One end wall of a delivery cart's electrics bay, with the floor as far as the bay's middle. Datum: middle x = 0, centreline y = 0, floor underside z = 0.

- Holds an 11 kg battery and 4 kg of drivers and shelf. A shelf 214 mm wide must fit between the two end walls.
- Helps two 25.4 mm square frame tubes pass 110 N m of bending along the cart.
- Tubes cross the wall at y = ±190, from z = 237 to 262. On them lie rails 42 mm wide, and 64 mm wide above z = 274.
- Deck underside: z = 278.5.
- Side panels: inside faces at y = ±298.5, corners cut 29 mm at 45°. Their M5 screws enter the wall at y = ±256, z = 25 and 205.
- Cable grommets for 30 mm holes: y = ±75, z = 211. M12 aerial: y = 228, z = 165.
- Steered tyres: stay inside x = 125.
- Wheel spray outside; 300 a year.

The wall has to stand about 277 mm high on a bay only 224 mm long. Folded as one trough, the first wall would strike the press brake's punch while the second was bent. So each end is an L with a single bend, and two identical ones are welded together at x = 0.

S235 sheet of 1.9 mm welds readily to the tubes. The wall's outer face is at x = 112. That leaves 220 mm between the inner faces for the 214 mm shelf, and 13 mm to the tyre limit.

The wall stops 1.5 mm under the deck to keep spray out. Its notches follow tube and rail in three widths, 26.4, 45 and 67 mm, so little is left open. The floor's corners are cut at 45° to lie just inside the panels.

Holes of 6.4 mm take self-clinching M5 nuts, since thin sheet holds no useful thread. The single aerial hole is off centre. With one half turned round, the two aerials stand at opposite corners.

CAD program (CadQuery, mm):

```python
"""Bay half. Heights here count from the ground: the floor's underside, z = 0 in the brief, lies at z = 105."""

import cadquery as cq

SKIN_T = 1.52
HULL_T = 1.9
CLINCH_HOLE = 6.4
SIDES = (-1, 1)
DECK_Z = 385
RAIL_Y = 190
RAIL_W = 42
RAIL_LIP_W = 64
RAIL_LIP_T = 4.5
TUBE = 25.4
FRAME_Z = 367
FRAME_LOW = FRAME_Z - TUBE
FLOOR_Z = 105
BAY_X = 112
BAY_WALL_Y = 268
BAY_CORNER = 29
BAY_TOP = 382  # walls and panels reach up to the deck and keep the wheels' spray out
BAY_SCREW_Y = 256
BAY_SCREW_Z = (130, 310)
GROMMET_Y, GROMMET_Z, GROMMET_HOLE = 75, 316, 30
AERIAL_Y = 228
AERIAL_Z = 270
AERIAL_THREAD = 12

BEND = 2 * HULL_T  # outside radius of the fold; the inside radius is HULL_T

# the floor stops where the fold begins
floor = (
    cq.Workplane("XY", origin=(0, 0, FLOOR_Z))
    .polyline([
        (0, -BAY_WALL_Y - BAY_CORNER),
        (BAY_X - BAY_CORNER, -BAY_WALL_Y - BAY_CORNER),
        (BAY_X - BEND, -BAY_WALL_Y - BEND),
        (BAY_X - BEND, BAY_WALL_Y + BEND),
        (BAY_X - BAY_CORNER, BAY_WALL_Y + BAY_CORNER),
        (0, BAY_WALL_Y + BAY_CORNER),
    ])
    .close()
    .extrude(HULL_T)
)

# the wall with its fold and the strip of floor behind it
wall = (
    cq.Workplane("XZ")
    .moveTo(0, FLOOR_Z)
    .lineTo(BAY_X - BEND, FLOOR_Z)
    .tangentArcPoint((BAY_X, FLOOR_Z + BEND), relative=False)
    .lineTo(BAY_X, BAY_TOP)
    .lineTo(BAY_X - HULL_T, BAY_TOP)
    .lineTo(BAY_X - HULL_T, FLOOR_Z + BEND)
    .tangentArcPoint((BAY_X - BEND, FLOOR_Z + HULL_T), relative=False)
    .lineTo(0, FLOOR_Z + HULL_T)
    .close()
    .extrude(BAY_WALL_Y, both=True)
)
half = floor.union(wall)

NOTCH_H = BAY_TOP - FRAME_LOW
for z, width in ((FRAME_LOW, TUBE + 1), (FRAME_Z - 0.5, RAIL_W + 3), (DECK_Z - SKIN_T - RAIL_LIP_T - 0.5, RAIL_LIP_W + 3)):  # close notches for side tube and deck rail
    half = half.cut(
        cq.Workplane("YZ")
        .pushPoints([(s * RAIL_Y, z + NOTCH_H / 2) for s in SIDES])
        .rect(width, NOTCH_H)
        .extrude(BAY_X)
    )

holes = (
    cq.Workplane("YZ")
    .pushPoints([(s * GROMMET_Y, GROMMET_Z) for s in SIDES])
    .circle(GROMMET_HOLE / 2)
    .extrude(BAY_X)
    .pushPoints([(s * BAY_SCREW_Y, z) for s in SIDES for z in BAY_SCREW_Z])
    .circle(CLINCH_HOLE / 2)
    .extrude(BAY_X)
    .pushPoints([(AERIAL_Y, AERIAL_Z)])
    .circle(AERIAL_THREAD / 2 + 0.2)
    .extrude(BAY_X)
)

result = half.cut(holes)
```
